Our burst receivers listen at 96 MHz through crossed antennas on a 40 mm rod. You have the rearmost conductor, which throws the signal forward. The driven dipole in front of it measures 1,480 mm from tip to tip.

It lies across an insulating hub, its centre line 30 mm to one side of the rod's axis. The hub has two M3 threads, 20 mm either side of the middle, and its edge is about 29 mm from the middle along the conductor. For launch, both arms must fold forward along the rod and lie within 100 mm of the middle. When a cord is cut they must straighten by themselves. No hinge, please: there are 24 of these a year, and each hinge is one more thing to stick in vacuum.

A conductor that folds without a hinge has to be a spring, so this is a flat strip of 301 spring steel, 12 x 0.5 mm, laser-cut.

Half a wavelength at 96 MHz is 1,561 mm. I make the strip 1,560 mm long, 5 % more than the driven dipole, as a reflector must be the longer of the two.

Each arm leaves the hub 29 mm from the middle and bends through a right angle. A 60 mm radius brings it to 89 mm, inside the limit. The strain is 0.5 / (2 x 60) = 0.42 %, or about 800 MPa, which hard-rolled 301 can spring back from. A 1 mm strip would see twice that.

At 12 mm wide it passes the rod with 4 mm to spare. Two 3.4 mm holes match the hub's threads, and the corners are rounded to 4 mm.

The model, in build123d:

```python
"""Reflector."""

from build123d import *

def row(count, pitch):
    return [(k - (count - 1) / 2) * pitch for k in range(count)]


CLEAR = {3: 3.4, 4: 4.5, 6: 6.6, 8: 9, 10: 10.5, 12: 12.5}
ELEMENTS = {"Reflector": 1560, "Element": 1480, "Director A": 1370, "Director B": 1250, "Director C": 1150, "Director D": 1040}  # tip to tip
ELEMENT_STRIP = (12, 0.5)
STRIP_SCREW = 20


def drill(places, d, plane=Plane.XY):
    """Through holes square to the plane, in the part being built."""
    with Locations(plane), Locations(*places):
        Hole(d / 2)


def plate(size, corner, *holes):
    """A rounded plate on z = 0; holes are (places, diameter)."""
    with BuildPart() as piece:
        with BuildSketch():
            RectangleRounded(size[0], size[1], corner)
        extrude(amount=size[2])
        for places, d in holes:
            drill(places, d)
    return piece.part


name = "Reflector"

result = plate((ELEMENTS[name], *ELEMENT_STRIP), 4, ([(x, 0) for x in row(2, 2 * STRIP_SCREW)], CLEAR[3]))
```
